Between a robot's base and waist, this part closes the back and carries what staff handle there; it comes off to reach fuses and the battery's plug. Heights are from the floor, other sizes from the vertical axis. It stands over a belt whose top is at 346 mm, with a radius of 166 mm. At the top it carries half of a collar, on a plane 634 mm high at the axis that rises 12 degrees to the rear; the collar has a 3.3 mm hole and a slot, 144 mm apart. A waist plate ends 92 mm back, with M4 threads at a height of 569 mm, 13 mm to each side. The front half meets it in the middle plane. It must hold three 16 mm panel devices with bodies 32 mm deep, and a 60 mm fan with holes 50 mm apart. Twenty a year, indoors.

One piece has to be cover, switch panel and fan mount, and only 20 a year are made. Sintered PA12 gives all that in one print, with 2.5 mm walls and paint.

The shell tapers from 330 mm wide at the belt to a little over 200 at the collar. A flat pad, 112 × 48 mm, stands out of the slope 136 mm behind the axis, so the three devices sit square in 16.3 mm holes, 36 mm apart. Below it, four bosses hold the fan behind seven slots of 38 × 3.5 mm. Their pilot holes are 7.5 mm deep; through the fan's 6 mm flange, the 13 mm screws go in only 7. At 9.5 mm the upper two would come out through the painted back: they would end 141.5 mm behind the axis, and the shell's outside is at 140.7 there. The depth of 7.5 leaves them about 0.9 mm of skin at the thinnest.

Two M4 screws tie it to the waist plate through 12 mm bosses with 4 mm floors. Four 2.9 mm screws near the sides draw the front half against it. All six go in from the back, so it comes off first; the front half then stands loose.

Two 3 mm pins on the top edge place the collar while its glue sets. Small bosses inside back them up, since the wall alone is thinner than a pin.

The part in FreeCAD (millimetres):

```python
"""Skirt rear. It carries the main switch, the reset button and the charge socket (in 16.3 mm holes) and the fan, and comes off to reach the fuses and the pack's plug."""

import math
import FreeCAD as App
import Part
from FreeCAD import Vector

BACK = Vector(0, 1, 0)
UP = Vector(0, 0, 1)
DOWN = Vector(0, 0, -1)
CLEAR = {2: 2.2, 2.5: 2.8, 3: 3.4, 4: 4.5, 5: 5.5, 6: 6.6, 8: 9}
FAR = 400  # longer than any cut
WALL = 2.5
SEAM = 0.4
# thread-forming screw, and the boss that takes it
STOUT_LONG, STOUT_HEAD, STOUT_PILOT, STOUT_CLEAR, STOUT_FLOOR, STOUT_BOSS = 13, 5.5, 2.3, 3.3, 4, 9.6
BELT_TOP = 346
SKIRT_ROWS = [  # height, half width, front, back, fullness
    (BELT_TOP, 165, -165, 165, 2), (365, 159, -158, 159, 2), (444, 139, -137, 140, 2), (534, 122, -118, 124, 2), (608, 110, -104, 114, 2), (665, 103, -96, 107, 2)]
SKIRT_KEEL = 1.5
SKIRT_POSTS = [(s * x, z) for s in (-1, 1) for x, z in ((143, 385), (112, 535))]
PANEL_Y, PANEL_Z, PANEL_PITCH, FAN_Y, FAN_Z, FAN_HOLES = 136, 505, 36, 132, 405, 50  # service panel and fan
WAIST_Z = 648
COLLAR_TILT = 12
COLLAR_LOW = -14
COLLAR_PIN, COLLAR_PINS = (3, 4), (102, (45, 135))  # two pins place the collar
WAIST_PLATE_Z = 564
WAIST_PLATE_T = 10
WAIST_PLATE_BACK = 92
SKIRT_SCREW_X = 13


def around(radius, count, start=0.0):
    return [(radius * math.cos(a), radius * math.sin(a)) for a in (math.radians(start + 360 * k / count) for k in range(count))]


def corners(wide, high, x=0.0, y=0.0):
    return [(x + i * wide / 2, y + j * high / 2) for i in (-1, 1) for j in (-1, 1)]


def peg(start, way, d, long):
    return Part.makeCylinder(d / 2, long, Vector(*start), way)


def brick(x0, x1, y0, y1, z0, z1):
    return Part.makeBox(x1 - x0, y1 - y0, z1 - z0, Vector(x0, y0, z0))


def even(rows, count):
    """Rows at even steps, on curves that pass through the given ones and never overshoot them."""
    steps = [math.hypot(b[0] - a[0], max(abs(v - u) for u, v in zip(a[1:], b[1:]))) for a, b in zip(rows, rows[1:])]
    rates = [[(v - u) / h for u, v in zip(a, b)] for a, b, h in zip(rows, rows[1:], steps)]
    slopes = [rates[0], *([2 * p * q / (p + q) if p * q > 0 else 0 for p, q in zip(a, b)] for a, b in zip(rates, rates[1:])), rates[-1]]
    out = []
    for i in range(count):
        s, k = i * sum(steps) / (count - 1), 0
        while k < len(steps) - 1 and s > steps[k]:
            s, k = s - steps[k], k + 1
        t, h = s / steps[k], steps[k]
        out.append([(1 + 2 * t) * (1 - t) ** 2 * a + t * (1 - t) ** 2 * h * p + t * t * (3 - 2 * t) * b + t * t * (t - 1) * h * q for a, b, p, q in zip(rows[k], rows[k + 1], slopes[k], slopes[k + 1])])
    return out


def slope_at(rows, k, column):
    a, b = rows[max(k - 1, 0)], rows[min(k + 1, len(rows) - 1)]
    return (b[column] - a[column]) / (b[0] - a[0])


def oval(z, half, front, back, full, keel):
    """One level section of a cover; keel draws its front out to a faint crease."""
    points = []
    for c, s in around(1, 24, -90):
        r = (abs(c) ** full + abs(s) ** full) ** (-1 / full)
        points.append(Vector(half * r * c, (front + back) / 2 + (back - front) / 2 * r * s, z))
    points[0] = points[0] - Vector(0, keel, 0)
    curve = Part.BSplineCurve()
    curve.interpolate(Points=points + points[:1], Parameters=[float(k) for k in range(25)])
    return Part.Wire([curve.toShape()])


def skin(rows, wall=0.0, low=-1.0, top=-1.0, count=16, keel=0.0):
    """A smooth body through rows. With wall, the room inside it, which ends low and top short of its ends (past them, if negative)."""
    rows = even(rows, count)
    if wall:
        rows = [[r[0], *(r[i] + way * wall * math.hypot(1, slope_at(rows, k, i)) for i, way in ((1, -1), (2, 1), (3, -1))), r[4]] for k, r in enumerate(rows)]
        first, last = rows[0][0] + low, rows[-1][0] - top
        rows = [rows[0], *(r for r in rows[1:-1] if first + 0.5 < r[0] < last - 0.5), rows[-1]]
        rows[0][0], rows[-1][0] = first, last
    return Part.makeLoft([oval(*r, keel) for r in rows], True, False, False, 8)


def posts(spots, part_y):
    """Bosses for the screws that draw two half covers together from behind; a rib ties each to the side wall."""
    reach = STOUT_LONG
    return [peg((x, part_y - reach, z), BACK, STOUT_BOSS, reach + FAR) for x, z in spots] + [
        brick(*sorted((x, math.copysign(FAR, x))), part_y - reach + 1, part_y + reach, z - 1.25, z + 1.25) for x, z in spots]


def sunk_holes(spots, y, clear, head, floor, play=0.6):
    """Screw holes along y whose heads lie in a well, floor behind y."""
    return [tool for x, z in spots for tool in (peg((x, y - 0.1, z), BACK, clear, floor + 1), peg((x, y + floor, z), BACK, head + play, FAR))]


def rear_half(shell, part_y, spots):
    """Only the bosses reach across the seam."""
    half = shell.common(brick(-FAR, FAR, part_y + SEAM, FAR, 0, 2 * FAR))
    half = half.fuse([peg((x, part_y, z), BACK, STOUT_BOSS - 1, 1) for x, z in spots]).removeSplitter()
    return half.cut(sunk_holes(spots, part_y, STOUT_CLEAR, STOUT_HEAD, STOUT_FLOOR))


def slot(wide, high, y0, y1, z):
    """A level slot with round ends, cut along y."""
    r = high / 2
    x = wide / 2 - r
    outline = [
        Part.LineSegment(Vector(-x, y0, z - r), Vector(x, y0, z - r)),
        Part.Arc(Vector(x, y0, z - r), Vector(x + r, y0, z), Vector(x, y0, z + r)),
        Part.LineSegment(Vector(x, y0, z + r), Vector(-x, y0, z + r)),
        Part.Arc(Vector(-x, y0, z + r), Vector(-x - r, y0, z), Vector(-x, y0, z - r)),
    ]
    return Part.Face(Part.Wire([e.toShape() for e in outline])).extrude(Vector(0, y1 - y0, 0))


COLLAR = App.Placement(Vector(0, 0, WAIST_Z), App.Rotation(Vector(1, 0, 0), COLLAR_TILT))
COLLAR_SEATS = [(*around(COLLAR_PINS[0], 1, angle)[0], COLLAR_LOW) for angle in COLLAR_PINS[1]]
SKIRT_SCREWS = [(s * SKIRT_SCREW_X, WAIST_PLATE_Z + WAIST_PLATE_T / 2) for s in (-1, 1)]


def pins(way, d, long, rise=0):
    return [peg(COLLAR.multVec(Vector(*spot)) + Vector(0, 0, rise), COLLAR.Rotation.multVec(way), d, long) for spot in COLLAR_SEATS]


def skirt_shell():
    room = skin(SKIRT_ROWS, WALL, count=10, keel=SKIRT_KEEL)
    room = room.fuse(brick(-53.5, 53.5, 100, PANEL_Y - WALL, PANEL_Z - 21.5, PANEL_Z + 21.5))
    room = room.cut([
        *posts(SKIRT_POSTS, 0),
        *(peg((x, WAIST_PLATE_BACK, z), BACK, 12, 60) for x, z in SKIRT_SCREWS),
        *(peg((x, FAN_Y, z), BACK, 8, 60) for x, z in corners(FAN_HOLES, FAN_HOLES, 0, FAN_Z)),
        *pins(DOWN, 9, 7, rise=1),
    ])

    panel = brick(-56, 56, PANEL_Y - 40, PANEL_Y, PANEL_Z - 24, PANEL_Z + 24)
    panel = panel.makeFillet(4, [e for e in panel.Edges if abs(e.Length - 40) < 1e-6])
    above = brick(-FAR, FAR, -FAR, FAR, COLLAR_LOW, FAR).transformed(COLLAR.toMatrix())

    shell = skin(SKIRT_ROWS, count=10, keel=SKIRT_KEEL).fuse(panel)
    shell = shell.cut(above).cut(room)
    return shell.fuse(pins(UP, *COLLAR_PIN))


skirt = rear_half(skirt_shell(), 0, SKIRT_POSTS)
skirt = skirt.cut([
    *sunk_holes(SKIRT_SCREWS, WAIST_PLATE_BACK, CLEAR[4], 7.4, 4),
    *(peg((x, 110, PANEL_Z), BACK, 16.3, 40) for x in (-PANEL_PITCH, 0, PANEL_PITCH)),
    *(peg((x, FAN_Y, z), BACK, STOUT_PILOT, 7.5) for x, z in corners(FAN_HOLES, FAN_HOLES, 0, FAN_Z)),  # the upper two end just under the painted back
])
skirt = skirt.cut([slot(38, 3.5, FAN_Y, 200, FAN_Z + 7 * k) for k in range(-3, 4)])

result = skirt.removeSplitter()
Part.show(result)
```
